Three resistor tiers stand one above the other in a surge filter, and their last terminals must meet at one earthed conductor. Design that conductor. It has to carry 16 kA for 1 s.

Take the earth cable's M10 bolt as zero and measure upward. The cable has a 120 mm² lug, palm 32 mm wide, and leaves downward. The tiers' links, 30 mm wide, arrive at 66, 271 and 476 mm with M6 bolts. Lug and links lie on the same upright face.

The conductor is carried by the tiers' steel channels, whose webs stand 30 mm behind that face. M6 insulating bolts come through them at 32, 237 and 442 mm, with insulating tubes between. In a surge the channels reach 12.5 kV.

The tiers rest on fired porcelain, so their heights scatter by a millimetre or two. A ceramic tube runs past on one side, its surface 20 mm from the bolts' line. Outdoor cabinet, IP23; 40 a year.

All seven bolts lie on one line and all contacts on one face, so a flat bar does the job without a bend. I cut it by laser from 5 mm ETP copper and tin it, to keep the joints sound in an outdoor cabinet.

The bar is 30 mm wide, as the links are, and passes the ceramic tube with 5 mm to spare. Its full section is 150 mm². At a slot 23.4 × 5 = 117 mm² remains, and carries 16 000 / 117 = 137 A/mm² for the one second. From 70 °C that takes the copper to about 205 °C if no heat escapes, still under the 232 °C at which tin melts. The earth cable's hole leaves less, 19 × 5 = 95 mm², or 168 A/mm² for the whole current. But the lug's palm lies on the bar there and reaches above the hole, and it need take over only a fifth of the current by then to keep the bar at 137 A/mm².

The six M6 holes are upright slots, 12 × 6.6 mm. Each bolt can sit 3 mm high or low, so the bar takes up the porcelains' scatter and does not strain the tiers. The earth cable's hole is a plain 11 mm, as its flexible cable needs no slot.

At 5 mm thick the bar leaves 25 mm to the channels for the insulating tubes. The earth cable's bolt must go in from behind: its 6.4 mm head then leaves 18.6 mm of air to the channel, where 12.5 kV needs about 15 mm. A nut and the bolt's end on that side would come too close. The bar runs 15 mm past its end holes, with corners rounded to 10 mm.

The model, in CadQuery:

```python
"""Star bar. Joins the three tiers' last terminals; the earth lug's hole is the origin."""

import cadquery as cq

CLEAR = {6: 6.6, 8: 9, 10: 11, 12: 13.5, 16: 17.5}
DECK_T = 3
PLINTH_H = 125
FLOOR_Z = PLINTH_H + DECK_T
RAIL_H = 20
RAIL_Z = FLOOR_Z + RAIL_H
FOOT_T = 6
CAP_T = 6
SPACER_FOOT_T = 14
POST_L = 252
POST_H = FOOT_T + POST_L + CAP_T
POST_Z = RAIL_Z + POST_H
SPACER_L = 65
SPACER_H = SPACER_FOOT_T + SPACER_L + CAP_T
TIER_H = 120
TIER_Z = [POST_Z + (TIER_H + SPACER_H) * i for i in range(3)]
TIE_ROD_Z = 60
LINK_REACH = 34
HIGH_Z = TIE_ROD_Z + LINK_REACH
STAR_T = 5
STAR_W = 30
STAR_LUG_Z = 440
STAR_END = 15
STAR_SLOT = 12

bolts = [z + rise - STAR_LUG_Z for z in TIER_Z for rise in (TIE_ROD_Z, HIGH_Z)]
result = (
    cq.Workplane("YZ")
    .center(0, bolts[-1] / 2)
    .rect(STAR_W, bolts[-1] + 2 * STAR_END)
    .extrude(STAR_T)
    .edges("|X")
    .fillet(10)
    .copyWorkplane(cq.Workplane("YZ"))
    .circle(CLEAR[10] / 2)
    .pushPoints([(0, z) for z in bolts])
    .slot2D(STAR_SLOT, CLEAR[6], 90)
    .cutBlind(STAR_T)
)
```
